Job: to spread the pull of four screws over the underside of a laminated spring blade, at the end where a metal fitting is clamped on top.

- The blade is 36 wide and flat here. Measured from its end edge and its middle, the screws stand at 7 and 21 along, and ±9 across.
- Screws: M5 countersunk, ISO 10642, each tightened to 5.5 kN.
- The blade bends up and down just ahead of the clamp, about once a second in use, and must not be notched there.
- Another part comes up under the blade at the end of travel. From the blade's underside there are 6.7 free, and nothing may catch.
- The plate may not stick out past the blade's end or sides.
- It works in sweat and rain.
- Quantity: 400 a year.

Four screws at 5.5 kN pull 22 kN together. Their heads alone would dig into the laminate, so a plate 28 by 32 mm carries them. Less the holes, corners and bevelled edge it bears on about 745 mm², or 30 MPa.

It reaches 7 mm round each screw, so its rear edge ends flush with the blade. It is 4 mm thick. The countersinks go 2.85 mm deep and leave 1.15 mm of plain hole under the cone, the heads lie flush, and 2.7 mm stay free below.

The lower risk is crushing, the higher one is a crack where the blade bends away from the clamp. I therefore chamfer the edge on the blade's side by 0.4 mm all round. The plate is milled from 7075-T6 and anodised, which is hard enough under the screw heads and adds little mass at the end of a moving blade.

CAD program (CadQuery, mm):

```python
"""End clamp plate, drawn upside down: z = 0 lies against the blade's underside, and z points down, away from it.

The blade's end edge is at x = -56 and its middle at y = 0; x runs along the blade, away from that end.
"""

import cadquery as cq

CLEAR = {2: 2.4, 4: 4.5, 5: 5.5, 6: 6.6, 10: 10.5}
COUNTERSINK = 2.24  # ISO 10642: across the head, by the thread's diameter
LEAD = 0.4
FITTING_SCREWS = [(x, y) for x in (-49, -35) for y in (-9, 9)]
CLAMP_T, CLAMP_RIM, CLAMP_CORNER = 4, 7, 3  # thickness, reach round the screws, corner radius

screws = FITTING_SCREWS
(x0, y0), (x1, y1) = min(screws), max(screws)

plate = (
    cq.Workplane("XY")
    .center((x0 + x1) / 2, 0)
    .rect(x1 - x0 + 2 * CLAMP_RIM, y1 - y0 + 2 * CLAMP_RIM)
    .extrude(CLAMP_T)
    .edges("|Z")
    .fillet(CLAMP_CORNER)
    .faces("<Z")
    .edges()
    .chamfer(LEAD)
    .faces(">Z")
    .workplane(origin=(0, 0, 0))
    .pushPoints(screws)
    .cskHole(CLEAR[5], COUNTERSINK * 5, 90)
)

result = plate
```
